Spray mist must be kept out of the electric bay in a drone's frame, and one small gap is left at each corner. It lies between the square-cut, open end of a hollow rail, 24 mm wide with 2 mm side walls, and the side of an arm root that runs at 10° to that end and has its long edges rounded by 2 mm. Measured from the rail's end, the gap is 10.5 mm long at the rail's outer face and shortens inward by 0.18 mm per millimetre. Deck plates close it above and below, 40 mm apart. The filler carries no load, but it sees vibration, water and crop chemicals. 2,400 are needed a year.

Nothing here needs stiffness, and a rigid block would have to match four surfaces at once. Closed-cell foam gives a little at each face and doesn't soak up liquid. It is glued to both decks.

I make it 6 mm thick and set it flush with the rail's outer face. The strip comes 41 mm high, for a bay of 40 mm, so only its ends need cutting: one square against the rail, the other mitred by 10° to lie flat on the root. At mid-thickness it is 10.9 mm long, for a gap of 9.9 mm. Cutting from strip needs no tool beyond a mitre stop, and a moulded plug would cost more than the joint deserves.

The extra 1 mm each way is there to keep mist out. Nothing presses a strip of exactly the gap's size on the rail or the root, and a cut 0.5 mm short leaves a slit; with 1 mm to spare, the same cut is still squeezed by 0.5 mm. The root's rounded edges leave a channel of up to 0.9 mm² at each deck, which foam alone can't be trusted to fill. A dab of silicone sealant fills each: the lower one before the strip goes in, the upper one just before the upper deck goes on. It must be a neutral-cure grade, as the acid that common silicone gives off corrodes electronics.

CAD program (CadQuery, mm):

```python
"""Bay corner."""

from math import cos, radians, sin, tan
import cadquery as cq

WHEELBASE = 1950
SWEEP = 10  # of the side arms, from the cross axis
FRONT_REACH, REAR_REACH = 547, 615  # hinge face to motor axis
RAIL_W = 24
RAIL_H = 40
RAIL_X, RAIL_END = 142, 335
BAY_WALL_T = 6
BAY_CORNER_SQUEEZE = 1  # in length and in height; the foam is drawn free
ROOT_W = 40
ROOT_L = 87
LONG_ROOT_L = ROOT_L + REAR_REACH - FRONT_REACH
FORK_THREAD_L = 20


def polar(radius, angle):
    return radius * cos(radians(angle)), radius * sin(radians(angle))


POD = cq.Vector(*polar(WHEELBASE / 2, -30))  # front right
SIDE_ROOT = POD - cq.Vector(*polar(FRONT_REACH + FORK_THREAD_L + LONG_ROOT_L, -SWEEP))
BAY_CORNER_MITRES = (0, SWEEP)
BAY_CORNER = cq.Vector(RAIL_X + (RAIL_W - BAY_WALL_T) / 2, -RAIL_END)  # from the rail's end to the side root
ROOT_SIDEWAYS = cq.Vector(*polar(1, 90 - SWEEP))
BAY_CORNER_L = ((BAY_CORNER - SIDE_ROOT).dot(ROOT_SIDEWAYS) - ROOT_W / 2) / cos(radians(SWEEP))
length = BAY_CORNER_L + BAY_CORNER_SQUEEZE

half = BAY_WALL_T / 2
start, end = (tan(radians(mitre)) * BAY_WALL_T / 2 for mitre in BAY_CORNER_MITRES)

result = (
    cq.Workplane("XY")
    .polyline([(-start, -half), (length - end, -half), (length + end, half), (start, half)])
    .close()
    .extrude((RAIL_H + BAY_CORNER_SQUEEZE) / 2, both=True)
)
```
